Behind each charging contact of a robot, two M6 brass screws 30 mm apart come through a plastic panel, but the cable's lug sits on only one of them. This part joins the two, so that both share the contact's 53 A. It lies on thin nuts, 10 mm across flats, which end level with the panel's back in hexagonal holes 10.3 mm across, and further M6 nuts clamp it. The air is damp at times. With two contacts per machine, the yearly need is 600.

Half the current, about 27 A, crosses from the far screw to the cable. A flat copper strip carries it with least loss, and nickel plating keeps its faces from tarnishing in damp air.

The bar is 52 × 20 mm and 2.28 mm thick, with two 6.6 mm holes 30 mm apart. The narrowest copper is beside a hole: (20 - 6.6) × 2.28 = 30.6 mm², so even the full 53 A would be only 1.7 A/mm².

Its width covers the hexagonal holes, whose corners are 11.9 mm apart, and it bears on the thin nuts inside them. The clamping force therefore runs through metal only. Corners of 4 mm spare fingers and wires. The bar is laser cut and tumbled before plating.

The part in CadQuery (millimetres):

```python
"""Contact bar. Joins a contact's screws behind the dock panel."""

import cadquery as cq

T23 = 2.28
CLEAR = {3: 3.4, 4: 4.5, 5: 5.5, 6: 6.6, 8: 9}  # clearance holes for screws
CONTACT_PITCH = 30

SIDES = (-1, 1)
CONTACT_HOLES = [(s * CONTACT_PITCH / 2, 0) for s in SIDES]

bar = (
    cq.Workplane("XY")
    .rect(CONTACT_PITCH + 22, 20)
    .extrude(T23)
    .edges("|Z")
    .fillet(4)
    .faces(">Z")
    .workplane(origin=(0, 0, T23))
    .pushPoints(CONTACT_HOLES)
    .hole(CLEAR[6])
)

result = bar
```
